- Carries the whole 12 V output, 117 A, over a short stretch of circuit board, from the transformer's centre tap to the output transistors.
- Datum: board top z = 0; y = 0 midway between the two joints, which are centred at y −7 and +7. Each joint may take up to 8 mm along y.
- The board is 1.6 mm thick, with four copper layers, 0.42 mm in all. It is soldered in one pass with the other leaded parts.
- A transformer's face stands 1.3 mm from the plane x = 0 on one side, from y −31 to 0 and from 5 to 27 mm above the board. Its core is wrapped in insulating tape. The cover is 33 mm above the board.
- Cooling air flows along y, up to 55 °C. The neighbours run hot, so any extra cooling surface helps.
- 200,000 a year.

The board's own copper would need 25 mm of width in all four layers to give the section that a 7 x 1.5 mm leg has, so the current leaves the board here. I blank the bar from 1.5 mm copper strip and tin it for soldering.

It is a flat plate on two legs, with no bends. Each leg has 10.5 mm², so 117 A is 11 A/mm², but only over the few millimetres through the board. Above them the plate is 26 mm high and the mean density drops to 3 A/mm². Most of the current keeps to the short way between the legs, though, so the lower edge there still carries about 10 A/mm², over 7 mm.

That height is more than the current asks for. Standing edge-on to the air, the plate has about 1200 mm² on its two faces, less some 250 mm² that the transformer screens from the air, and works as a cooling fin for the joints with the other 950 mm². It still leaves 7 mm to the cover and 0.55 mm to the transformer.

The legs reach 1.2 mm past the board, and the corners are rounded by 0.8 mm.

CAD program (CadQuery, mm):

```python
"""Plus busbar. It stands on two legs, edge-on to the air, and is a cooling fin as well. Here y is the height above the board's top, x is the brief's y and z is the brief's x."""

import cadquery as cq

BOARD_T = 1.6
BAR_T = 1.5
PLUS_L = 23
PLUS_H = 26
PLUS_LEG = 7
PLUS_LEGS_Y = (-7, 7)
LEAD_L = BOARD_T + 1.2


def window(x0, y0, x1, y1, radius):
    return (
        cq.Workplane("XY")
        .center((x0 + x1) / 2, (y0 + y1) / 2)
        .box(x1 - x0, y1 - y0, BAR_T)
        .edges("|Z")
        .fillet(radius)
    )


bar = window(-PLUS_L / 2, 0, PLUS_L / 2, PLUS_H, 0.8)
for y in PLUS_LEGS_Y:
    bar = bar.union(window(y - PLUS_LEG / 2, -LEAD_L, y + PLUS_LEG / 2, 2, 0.8))

result = bar
```
